On each side of a warehouse robot, a rocker swings on a pin between two upright lugs. We need the part that ties the lugs' tops to the frame.

Measure from the pin's axis and the outer face of the frame's side wall. The lugs are 6 mm thick, at 0 to 6 and 70 to 76 mm out from the wall, and end 36 mm above the axis. The wall is 2 mm thick and ends 118 mm above the axis. Inside it stands a 2 mm bulkhead, with its front face 4 mm ahead of the axis.

The rocker swings between the lugs and reaches 29 mm above the axis. From 58 mm outwards, a cover's edge passes 57 mm above the axis.

The outer lug brings 0.9 kN upwards. Lugs, wall and bulkhead belong to a welded steel frame; dry indoor use. We build 800 a year.

The part has to bridge the rocker and carry 0.9 kN from the outer lug to the wall. A flat plate on edge does both, so I laser-cut it from 6 mm S235, which welds to lugs and wall.

It stands in line with the bulkhead, so that the load doesn't bend the 2 mm wall. At the wall it is 82 mm high and reaches the wall's top. Outwards it slopes down to pass under the cover's edge. The critical section is there, 58 mm out, where 21 mm of depth is left: 0.9 kN × 15 mm on 441 mm³ gives 31 MPa.

A tongue 64 mm wide drops 3 mm between the lugs and spaces them for welding. It still clears the rocker by about 4 mm.

The model, in CadQuery:

```python
"""Pivot brace. Bridges the rocker and leads the lugs' load into wall and bulkhead; its tongue spaces the lugs.

x runs outwards from the robot's middle, with the wall's outer face at 152; z runs up from the ground, with the pin's axis at 76.
y = 0 is the middle of the plate's thickness, 1 mm ahead of the pin's axis."""

import cadquery as cq

LINER_Z = 133
SHEET_T = 2
WALL_TOP = 200
BRACE_Z = 112
BRACE_TONGUE = 3
ARM_X = 175
ARM_W = 20
ARM_HUB_W = 48
BUSH_FLANGE = 1
SHIM = (18, 12.1, 1)  # DIN 988: outside, bore, thickness; 0.2 to 1.8 is picked to suit the weldment
CHEEK_T = 5
LUG_T = 6
ARM_HUB_X = ARM_X - ARM_W / 2
CHEEK_X = (ARM_HUB_X - BUSH_FLANGE - CHEEK_T, ARM_HUB_X + ARM_HUB_W + BUSH_FLANGE + SHIM[2])  # inner faces
LUG_X = (CHEEK_X[0] - BUSH_FLANGE - LUG_T, CHEEK_X[1] + CHEEK_T + BUSH_FLANGE + SHIM[2])
KEEPER_X = LUG_X[1] + LUG_T

inner, outer, top, tongue = LUG_X[0] + LUG_T, LUG_X[1], WALL_TOP - 3 * SHEET_T, BRACE_Z - BRACE_TONGUE
brace = (
    cq.Workplane("XZ")
    .polyline([
        (LUG_X[0], BRACE_Z), (inner, BRACE_Z), (inner, tongue), (outer, tongue), (outer, BRACE_Z), (KEEPER_X, BRACE_Z),
        (KEEPER_X, LINER_Z - 6), (outer - 12, LINER_Z - 3), (inner + 4, top), (LUG_X[0], top),
    ])
    .close()
    .extrude(LUG_T / 2, both=True)
)
for x, z, radius in [(KEEPER_X, LINER_Z - 6, 4), (outer - 12, LINER_Z - 3, 10), (inner + 4, top, 4)]:
    brace = brace.edges("|Y").edges(cq.selectors.NearestToPointSelector((x, 0, z))).fillet(radius)

result = brace
```
